Four corner posts carry the locker cabinet of a delivery robot. Each stands on a floor plate and carries a top plate 735 mm above it; both plates have a 5.5 mm hole on the post's axis.

Three shelves hang between the posts. Their upright flanges lie against the post's inner face, 10 mm from the axis, and have M5 nuts fixed behind them at 31.5, 330.5 and 596.5 mm above the floor plate. These heights must come out right without measuring at assembly, because door linkages run between the shelves. From the inner face outward you have 22 mm before the light strip that runs round inside the outer skin, just above the floor plate.

Two lockers bring 15 kg each, and someone may shove the cabinet's top sideways with 105 N. 800 a year.

Four posts share 300 N of load, which is little; the sideways shove governs. Even if the shelves' single bolts held no angle, and only the end plates kept the posts square, it would bend each with 105 / 4 × 735 / 2 = 9.6 N m. A standard 20 × 20 mm slotted profile in 6063 carries that easily, fits the 22 mm of room and puts its inner face exactly 10 mm from the axis.

The profile already has a bore along its middle, so each end is simply tapped M5, 15 mm deep, for the plates.

The shelf bolts pass right through the post. I make these holes 5.1 mm, not the usual 5.5, so that the bolts themselves set the shelves' heights; nuts sliding in the slots would need a gauge. All holes are drilled in one jig after sawing, and then the post is anodised.

The part in FreeCAD (millimetres):

```python
"""Upright."""

import FreeCAD as App
import Part
from FreeCAD import Vector

RING_Z = 291
UPRIGHT = 20
GROOVE_LIP = 1.8
SHELF_T = 3
SHELF_BOLT = 18
SHELF_BOLT_HOLE = 5.1
ARM_PLATE_Z = 1026
MID_Z = 605
BAY_MID = 133
MID_FACE, DRIVE_FACE = SHELF_T / 2, 2 * BAY_MID - SHELF_T / 2

UP = Vector(0, 0, 1)
RIGHT = Vector(1, 0, 0)
SHELF_TOPS = (MID_Z - DRIVE_FACE, MID_Z + MID_FACE, MID_Z + DRIVE_FACE + SHELF_T)
THREAD_DEPTH = 15
FRAME_H = ARM_PLATE_Z - RING_Z
SHELF_BOLT_ZS = (SHELF_TOPS[0] - SHELF_BOLT, *[top - SHELF_T + SHELF_BOLT for top in SHELF_TOPS[1:]])  # the lower shelf's flanges hang down


def upright_section(height):
    """20 x 20 profile with four T-slots of size 5."""
    lip = UPRIGHT / 2 - GROOVE_LIP
    bar = Part.makeBox(UPRIGHT, UPRIGHT, height, Vector(-UPRIGHT / 2, -UPRIGHT / 2, 0))
    bar = bar.makeFillet(1.5, [e for e in bar.Edges if e.BoundBox.ZLength > height / 2])
    points = [(11, -2.5), (11, 2.5), (lip, 2.5), (lip, 5.5), (6.6, 5.5), (3.9, 2.8), (3.9, -2.8), (6.6, -5.5), (lip, -5.5), (lip, -2.5)]
    outline = Part.makePolygon([Vector(x, y, 0) for x, y in points + points[:1]])
    slot = Part.Face(outline).extrude(UP * height)
    slots = [slot.rotated(Vector(0, 0, 0), UP, angle) for angle in (0, 90, 180, 270)]
    return bar.cut(slots + [Part.makeCylinder(2.1, height)])


upright = upright_section(FRAME_H)
threads = [Part.makeCylinder(5 / 2, THREAD_DEPTH, Vector(0, 0, z)) for z in (0, FRAME_H - THREAD_DEPTH)]
bolt_holes = [
    Part.makeCylinder(SHELF_BOLT_HOLE / 2, 2 * UPRIGHT, Vector(-UPRIGHT, 0, z - RING_Z), RIGHT)
    for z in SHELF_BOLT_ZS
]
upright = upright.cut(threads).cut(bolt_holes)

result = upright
Part.show(result)
```
